- Corner joint in the end stand of a 3.8 m carbon girder; three tubes and one girder chord meet here.
- Datum: the point where the tubes' axes cross. x is level, z up, y along the girder.
- Tubes, all 40 mm carbon, bonded: one from below, ending at z = 14; one along +x, ending 23.5 from the datum; one rising at 45° between +x and +z, ending 51 from it.
- Girder: a 54 mm round flange seats at y = +27, with a 15.95 mm pilot 3 long and four M4 screws on a 31 mm square.
- The side at −y gets a flat 2.5 mm cover with its outer face at y = −27. Its outline and M3 screws follow this part.
- Load: up to 250 N from the girder's end.
- Indoors, 20 a year.

Three bonded tubes at set angles and a bolted face call for accurate bores in one solid piece. At 20 a year I mill it from a 6061 block: both faces, then each seat. Anodising separates it from the carbon.

Seats are 40.2 mm, which leaves a 0.2 mm glue gap. The upright's is 42 mm deep and the level tube's 40. The sloping tube gets only 13 mm, because its seat already ends 1.4 mm above the level tube's. Even so, 250 N on π × 40 × 13 mm² is 0.15 MPa.

The outline is a pentagon, 90 x 99 mm, with one face square to each tube. The block is 51.5 mm thick, so the cover brings it to 54. Under the cover, a 3 mm port leads glue into each seat, and a pocket of 24 x 34 mm takes 42 g out of the solid corner. The girder's face has the 16 mm pilot bore and four M4 threads, placed to the sides of the upright's bore, where the metal is thick enough for them.

CAD program (OpenSCAD, mm):

```openscad
// Near outer node.

$fn = 96;
eps = 0.01;

PITCH = [[3, 0.5], [4, 0.7]];
CORE = [[3, 2.5], [4, 3.3]];
DRILL_POINT = 118;
LEAD = 0.5;  // lead-in of bores and spigots
BOND = 0.2;  // glue gap, on the diameter
LEG_D = 40;
NODE = 27;
NODE_REACH = 63;
COVER_T = 2.5;
NODE_FRONT = COVER_T - NODE;
SLOPE_FACE = (NODE_REACH + NODE) / sqrt(2);
OUTER_OUTLINE = [
    [-NODE, -NODE],
    [NODE_REACH, -NODE],
    [NODE_REACH, NODE],
    [(NODE_REACH - NODE) / 2, (NODE_REACH + 3 * NODE) / 2],
    [-NODE, NODE]
];
OUTER_SCREWS = [[-21, 21], [-21, -21], [18, -21], [54, -21], [54, 21], [18, 60], [18, 18]];
SEAT_D = LEG_D + BOND;
// where the tubes' seats end
LEG_END = 15;
CROSS_END = 23;
SLOPE_END = 50.5;
OUTER_SEATS = [  // angle, mouth, depth
    [-90, NODE, NODE + LEG_END],
    [0, NODE_REACH, NODE_REACH - CROSS_END],
    [45, SLOPE_FACE, SLOPE_FACE - SLOPE_END]
];
OUTER_POCKETS = [[9, 38]];
POCKET_D = 24;
POCKET_DEPTH = 34;
// glue ports
PORT_D = 3;
PORT_DEPTH = 7;
COVER_TAP = 7;
SHOE_TAP = 7.5;
PILOT_D = 16;
PILOT_L = 3;
SHOE_HOLES = [for (x = [-15.5, 15.5], z = [-15.5, 15.5]) [x, z]];

function point_of(d) = d / 2 / tan(DRILL_POINT / 2);
function core_depth(m, depth) = depth + 2.5 * lookup(m, PITCH);
function ray(angle, length = 1) = length * [cos(angle), sin(angle)];
function glue_ports(seats) = [for (s = seats) ray(s[0], s[1] - s[2] / 2)];

// Cutters go down from z = 0.
module bore(d, depth, lead = 0) {
    translate([0, 0, -depth])
        cylinder(h = depth + eps, d = d);
    if (lead > 0)
        translate([0, 0, -lead])
            cylinder(h = lead + eps, r1 = d / 2, r2 = d / 2 + lead + eps);
}

module drilled(d, depth) {
    rotate_extrude()
        polygon([[0, -depth - point_of(d)], [d / 2, -depth], [d / 2, eps], [0, eps]]);
}

module tapped(m, depth) {
    drilled(lookup(m, CORE), core_depth(m, depth));
    bore(m, depth);
}

module on_south(points) {
    for (p = points)
        translate([p[0], NODE_FRONT, p[1]])
            rotate([90, 0, 0])
                children();
}

module on_north(points) {
    for (p = points)
        translate([p[0], NODE, p[1]])
            rotate([-90, 0, 0])
                children();
}

difference() {
    translate([0, NODE, 0])
        rotate([90, 0, 0])
            linear_extrude(NODE - NODE_FRONT)
                polygon(OUTER_OUTLINE);

    for (seat = OUTER_SEATS)
        rotate([0, 90 - seat[0], 0])
            translate([0, 0, seat[1]])
                bore(SEAT_D, seat[2], LEAD);

    on_south(OUTER_SCREWS) tapped(3, COVER_TAP);
    on_south(glue_ports(OUTER_SEATS)) bore(PORT_D, PORT_DEPTH);
    on_south(OUTER_POCKETS) bore(POCKET_D, POCKET_DEPTH);

    on_north([[0, 0]]) bore(PILOT_D, PILOT_L + LEAD, LEAD);
    on_north(SHOE_HOLES) tapped(4, SHOE_TAP);
}
```
